- Insulates a field coil from the steel pole that it is wound on, in an alternator rotor.
- The pole is a stack of laminations, 260 mm long and 64 mm wide, with square corners. Heights are from the rotor's axis: the pole's root is at 32 mm, and a paper washer under the shoe begins at 75.5 mm.
- The coil is wound straight onto this part under tension, in 1.7 mm enamelled wire. Its lowest turns lie at 38.7 mm.
- The next pole stands at a right angle, with the same insulation.
- The field runs at about 75 V.
- Class H heat, 1,500 rpm, varnished after winding.
- 1,600 a year.

Wire pulled tight round a stack of laminations would press on its square corners, and the enamel alone would have to keep 75 V off the steel. A layer between them must insulate and also cushion.

I wind aramid paper round the pole to a thickness of 1 mm. Aramid stands class H heat and soaks up varnish, which later bonds coil, liner and pole. Wound in place, it needs no mould and follows the real size of the stack. At the corners it gives the wire a 1 mm radius to bend over.

The liner runs from 36 to 75.5 mm height. At the top it meets the washer, so no bare steel is left beside the coil. At the foot it reaches 2.7 mm past the lowest turns, which lengthens the path from copper to core. It stops 4 mm above the pole's root, so that it does not run into the liner of the next pole.

The part in OpenSCAD (millimetres):

```openscad
// Pole liner.

$fn = 96;

CORE_L = 260;
POLE_LINER_T = 0.5;
FIELD_LINER_T = 1;
POLE_W = 64;
SHOE_R = 76;
COIL_TOP = SHOE_R - POLE_LINER_T;

length = CORE_L;
width = POLE_W;
foot = POLE_W / 2 + 4;
top = COIL_TOP;
t = FIELD_LINER_T;
eps = 0.01;

module coil_plan(length, width, build) {
    offset(r = build) square([length, width], center = true);
}

translate([0, 0, foot])
difference() {
    linear_extrude(top - foot) coil_plan(length, width, t);
    translate([0, 0, -eps])
        linear_extrude(top - foot + 2 * eps) square([length, width], center = true);
}
```
